- Purpose: keep the two flat blades of a drone's landing leg apart at the knee, so they brace each other.
- The blades are 3 mm thick and lean toward each other, 2.46° each from the leg's middle plane.
- At the knee their inner faces are 13.9 mm apart, measured on the line between two 3.4 mm holes.
- An M3 × 8 screw comes through each blade, square to it, tightened to 1 N m.
- The leg carries 103 N in a 3 g landing.
- Outdoor use, with dust and vibration.
- Make 150 a year.

The blades aren't parallel, so the ends can't be square. On a 7 mm bar a square end would touch at one edge and gape 0.3 mm at the other, and the screw would bend the blade to close it. I saw 6061-T6 round bar at 2.46° on each end, 13.9 mm long on its axis.

Each thread runs square to its own end, in line with its screw. The screws enter 5 mm, and I tap 6 mm. The tapping drill goes just past the middle from both sides, so the holes join, but the screw tips stay almost 4 mm apart.

Seven millimetres across gives 29 mm² of face around the blade's hole. The screw's 1,670 N then presses at about 57 MPa.

CAD program (CadQuery, mm):

```python
"""Leg spacer."""

import math
import cadquery as cq

PITCH = {2: 0.4, 3: 0.5, 4: 0.7, 6.35: 0.706, 8: 0.75, 10: 0.75}  # 6.35 is the SMA thread, 1/4-36 UNS; 8 and 10 are fine panel threads
ARM_Z = 268
COLLAR_W = 23
KNEE = (36, -106)
FOOT_R = 6
TOE_R = 4.8
LEG_LEAN = round(math.degrees(math.asin((COLLAR_W / 2 - 0.05) / (ARM_Z - FOOT_R + TOE_R))), 2)  # the toes meet
LEG_SPACER_D, LEG_SPACER_TAP = 7, 6


def tapped_hole(plane, d, depth, drilled=None):
    """A tapped hole down from the plane's origin, drilled three pitches deeper unless drilled gives the depth."""
    thread = cq.Workplane(plane).circle(d / 2).extrude(-depth)
    drill = cq.Workplane(plane).circle((d - PITCH[d]) / 2).extrude(-(drilled or depth + 3 * PITCH[d]))
    return thread.union(drill)


def leg_half_width(z):
    return COLLAR_W / 2 + z * math.tan(math.radians(LEG_LEAN))


KNEE_Z = KNEE[1] * math.cos(math.radians(LEG_LEAN))
KNEE_HALF = leg_half_width(KNEE_Z)

lean = math.radians(LEG_LEAN)
ends = [
    cq.Plane(origin=(0, side * KNEE_HALF, 0), xDir=(1, 0, 0), normal=(0, side * math.cos(lean), -math.sin(lean)))
    for side in (1, -1)
]
spacer = cq.Workplane("XZ").circle(LEG_SPACER_D / 2).extrude(KNEE_HALF + 1, both=True)
for end in ends:
    spacer = spacer.cut(cq.Workplane(end).rect(2 * LEG_SPACER_D, 2 * LEG_SPACER_D).extrude(5))
for end in ends:
    spacer = spacer.cut(tapped_hole(end, 3, LEG_SPACER_TAP, drilled=KNEE_HALF + 0.5))

result = spacer
```
